Six small valves share one air supply through this manifold, which is pulled down on a reagent cartridge and lifts 3.2 mm to release it. From the centre of the 37 × 26 mm rubber seal that is bonded to its underside, the chambers lie at 11 mm pitch, 3 × 2; two 5 mm guide posts stand at ±22.8 mm; links 67.6 mm apart pull on 3 mm pins 6 mm above the underside, with an estimated 280 N together; and the head's tower stands 25 mm behind. Each valve plugs in from above, with a 6.5 mm sealing neck to 4 mm deep and a 5 mm sealing nose from 8.5 to 10 mm, takes air in between them and gives it out below; a hose elbow with M5 thread sits 17 mm right and 14 mm behind, and the valves' board stands on M3 spacers at 22.8 mm right, 10.5 mm ahead, and diagonally opposite. Air reaches 1 bar; 200 a year.

Air passages, valve seats and guides all meet in one block, so I mill it from 6061-T6, cross-drill it in a jig and anodise it black.

It is 12 mm thick because the seats go 10 mm deep, and a 1.5 mm outlet runs on from each. Two 3.3 mm passages run across, one through each row of seats, and a third from the rear joins them under the hose elbow. Plugs in M4 threads close the five open ends.

Each seat is 6.5 mm wide where the passage breaks in and 5 mm below. The valve's lower ring therefore passes the passage's edge without touching it.

The width of 67 mm leaves 0.3 mm to each link. The posts run in 5.1 mm holes through the full thickness. The block is weakest across two valve seats, where the stress is at most 140 N × 34 mm / ((39 − 13) × 12² / 6) = 8 MPa, which is little for this alloy.

CAD program (CadQuery, mm):

```python
"""Manifold. The origin lies 44.6 mm below its underside, under the seal's centre; y points to the rear."""

import cadquery as cq

PITCH = {2: 0.4, 3: 0.5, 4: 0.7, 5: 0.8, 8: 1.25}  # ISO metric coarse


def pair(*points):
    """The points, and their mirror images on the left."""
    return [(side * x, *rest) for side in (1, -1) for x, *rest in points]


def grid(xs, ys):
    return [(x, y) for y in ys for x in xs]


def span(size, middle=0):
    return middle - size / 2, middle + size / 2


CELL = 11
CELLS = grid((-CELL, 0, CELL), span(CELL))
CARTRIDGE_Z = (13, 21.5, 41.5)
POSTS, POST = pair((22.8, 0)), (5, 40, 8)  # diameter, length, depth in the holder
SEAL_T, SQUEEZE = 4, 0.9  # 40 Shore A
MANIFOLD_Z = CARTRIDGE_Z[2] - SQUEEZE + SEAL_T
MANIFOLD_W, MANIFOLD_Y, MANIFOLD_T, AIR_PORT = 67, (-15, 24), 12, (17, 14)
MANIFOLD_TOP, GALLERY_Z = MANIFOLD_Z + MANIFOLD_T, MANIFOLD_Z + MANIFOLD_T / 2
VALVE_SPACERS = [(22.8, -10.5), (-22.8, 10.5)]
VALVE_SEATS, LEAD_IN = ((6.5, 0, 7.1), (5, 7.7, 10)), 0.4  # diameter and depths: the lower O-ring passes the gallery untouched
PIN_D = 3

top = cq.Workplane("XY", origin=(0, 0, MANIFOLD_TOP))
right = cq.Workplane("YZ", origin=(MANIFOLD_W / 2, 0, GALLERY_Z))
back = cq.Workplane("XZ", origin=(AIR_PORT[0], MANIFOLD_Y[1], GALLERY_Z))


def holes(body, points, d, depth):
    """Holes down from the top face."""
    return body.copyWorkplane(top).pushPoints(points).hole(d, depth)


def tapped(body, points, d, depth):
    """Blind threads, with the drill two pitches deeper."""
    body = holes(body, points, d, depth)
    return holes(body, points, d - PITCH[d], depth + 2 * PITCH[d])


GALLERIES = [(y, 0) for y in span(CELL)]

manifold = (
    cq.Workplane("XY", origin=(0, MANIFOLD_Y[0], MANIFOLD_Z))
    .box(MANIFOLD_W, MANIFOLD_Y[1] - MANIFOLD_Y[0], MANIFOLD_T, centered=(True, False, False))
    .edges("|Z")
    .fillet(2)
)

for d, start, end in VALVE_SEATS:
    seat = cq.Workplane("XY", origin=(0, 0, MANIFOLD_TOP - start))
    manifold = (
        manifold.copyWorkplane(seat)
        .pushPoints(CELLS)
        .cskHole(d, d + 2 * LEAD_IN, 60, depth=end - start)
        .copyWorkplane(seat)
        .pushPoints(CELLS)
        .hole(d - 0.2, end + 0.6 - start)
    )

manifold = holes(manifold, CELLS, 1.5, MANIFOLD_T)
manifold = holes(manifold, POSTS, POST[0] + 0.1, MANIFOLD_T)
manifold = tapped(manifold, VALVE_SPACERS, 3, 7)
manifold = tapped(manifold, [AIR_PORT], 5, 4.5)

galleries = right.pushPoints(GALLERIES).circle((4 - PITCH[4]) / 2).extrude(-MANIFOLD_W)
cross_gallery = back.circle((4 - PITCH[4]) / 2).extrude(MANIFOLD_Y[1] + CELL / 2)
cross_thread = back.circle(4 / 2).extrude(5.5)
manifold = manifold.cut(galleries).cut(cross_gallery).cut(cross_thread)

threads = right.pushPoints(GALLERIES).circle(4 / 2).extrude(-5.5)
link_pin = right.circle(PIN_D / 2).extrude(-6)
for tool in (threads, link_pin):
    manifold = manifold.cut(tool).cut(tool.mirror("YZ"))

result = manifold
```
